Needed: the upright of a T-handle with which one person guides a crane-hung glass lifter. Distances are along y from the lifter's hub, down negative.

- A 10 mm thick rib supports it from behind, centred on its width, from y = -117 to -195.
- A handle bar of 21.3 mm tube crosses it at y = -238, its axis 20 mm in front of the rib's edge. The bar must be held on both sides of the post.
- Both hands together pull with up to 500 N.
- Nothing may reach above y = -107 in front of the rib.
- 200 a year, for outdoor use with wet gloves.

Square tube needs only a saw and a drill. I take 40 x 40 x 3 mm in S235: its middle then lies 20 mm in front of the rib, where the bar's axis has to be.

The bar goes right through a 21.5 mm hole in both side walls and is welded at each, so a pull on one grip is shared by two walls. The hole leaves 9.25 mm of wall in front of it and behind it.

The post is 143 mm long, from y = -117 to -260. Its upper 78 mm lie along the rib. The lower end stands 22 mm past the bar's axis, leaving about 11 mm of metal under the hole.

Stress does not set the size: 500 N acting 43 mm below the rib gives 21.5 N m, around 5 MPa in this section. The open ends let plating liquor and rain run out.

CAD program (CadQuery, mm):

```python
"""Handle post. x here is the brief's y, from the hub; z points to the front, from the tube's middle."""

import cadquery as cq

POST = 40
POST_WALL = 3
POST_CORNER = 6
POST_SPAN = (-260, -117)
HANDLE_Y = -238
HANDLE_HOLE = 21.5


def rounded_bar(width, height, corner, span):
    return (
        cq.Workplane("YZ", origin=(span[0], 0, 0))
        .rect(width, height)
        .extrude(span[1] - span[0])
        .edges("|X")
        .fillet(corner)
    )


post = rounded_bar(POST, POST, POST_CORNER, POST_SPAN).cut(
    rounded_bar(POST - 2 * POST_WALL, POST - 2 * POST_WALL, POST_CORNER - POST_WALL, POST_SPAN)
)
handle_hole = (
    cq.Workplane("XZ", origin=(HANDLE_Y, 0, 0))
    .circle(HANDLE_HOLE / 2)
    .extrude(POST, both=True)
)

result = post.cut(handle_hole)
```
